At the top of a bell jar is a spare port, which needs a cover that customers can take off to fit their own equipment.

The port is an ISO-F 100 face at the bottom of a round well, 166 mm across and 15.9 mm deep. It has eight M8 threads on a 145 mm circle. A bought centring ring with its O-ring lies on the face: squeezed, it holds the cover 3.9 mm off, and its lip, 101.7 mm across, stands 2 mm up into the cover. The cover's top, screws included, must be flush with the well's rim.

Inside, the jar is pumped to 1e-6 mbar, with metal vapour and a glow discharge at times; outside is room air. Customers may also drill the cover and hang up to 20 kg of fittings from it into the jar. We need 30 a year.

Well and seal fix the thickness: 15.9 - 3.9 = 12 mm brings the top flush. The rest follows the ISO-F 100 pattern, so that any standard blank or fitting can take its place. It is turned from a slice of 304L bar, which gives off little gas in vacuum; seal face and recess are cut in one chucking.

The outside is 165 mm, with 0.5 mm of play in the well. Underneath, a recess 102 mm across and 4.5 mm deep centres the lid on the ring's lip and leaves 7.5 mm of metal. Even if the whole lid were that thin and held only at the screws, air would stress it to 1.24 × 0.1 × 72.5²/7.5² = 12 MPa.

Eight 9 mm holes are countersunk, because ordinary heads would stand above the rim. With the jar vented, 20 kg of fittings presses the lid down on the ring, and doesn't load the screws. The outer edges are broken by 0.3 mm.

With its screws out the lid still lies flush, with a gap of only 0.5 mm round it and nothing to grip, and the O-ring may stick. So it has two M8 threads right through, opposite each other on the 145 mm circle and each midway between two screw holes. Two M8 screws, 40 mm long and threaded to the head, are turned into them, press on the port's face outside the seal, and jack the lid up until it can be gripped: by up to 40 - 15.9 = 24 mm.

The part in build123d (millimetres):

```python
"""Top lid."""

import math
from build123d import *

X = Vector(1, 0, 0)
Z = Vector(0, 0, 1)
LID_EDGE = 0.3
ISO100 = dict(d=165, t=12, recess=102, deep=4.5, pcd=145, n=8, m=8)
ADD = Mode.ADD
CUT = Mode.SUBTRACT
ON_BASE = (Align.CENTER, Align.CENTER, Align.MIN)
ORIGIN = [(0, 0, 0)]
CLEAR = {3: 3.4, 4: 4.5, 5: 5.5, 6: 6.6, 8: 9, 10: 11, 12: 13}


def aim(at, way=Z, x=None):
    """A place whose z points along way; on an upright face its y points up."""
    way = Vector(way).normalized()
    if x is None:
        x = X if abs(way.Z) > 0.999 else Z.cross(way)
    return Plane(origin=at, x_dir=x, z_dir=way).location


def polar(r, angle, z=0):
    return Vector(r * math.cos(math.radians(angle)), r * math.sin(math.radians(angle)), z)


def circle_of(n, pcd, z=0, first=None):
    """A bolt circle; the holes straddle the axes unless the first is given."""
    return [polar(pcd / 2, (180 / n if first is None else first) + 360 * k / n, z) for k in range(n)]


def rod(d, length, places=ORIGIN, way=Z, mode=ADD):
    with Locations(*[aim(p, way) for p in places]):
        Cylinder(d / 2, length, align=ON_BASE, mode=mode)


def drill(d, depth, places=ORIGIN, way=Z):
    rod(d, depth, places, way, CUT)


def countersink(m, depth, places, way):
    """Clearance holes for ISO 10642 screws."""
    drill(CLEAR[m], depth, places, way)
    with Locations(*[aim(p, way) for p in places]):
        Cone(1.12 * m, 0.5 * m, 0.62 * m, align=ON_BASE, mode=CUT)


# ISO-F 100 blank
with BuildPart() as part:
    rod(ISO100["d"], ISO100["t"])
    chamfer(part.edges().filter_by(GeomType.CIRCLE), LID_EDGE)
    drill(ISO100["recess"], ISO100["deep"])
    countersink(ISO100["m"], ISO100["t"], circle_of(ISO100["n"], ISO100["pcd"], ISO100["t"]), -Z)
    # Two M8 threads to jack the lid out of its well, drawn at their outside diameter; the tapping drill is 6.8
    drill(ISO100["m"], ISO100["t"], circle_of(2, ISO100["pcd"], first=0))

result = part.part
```
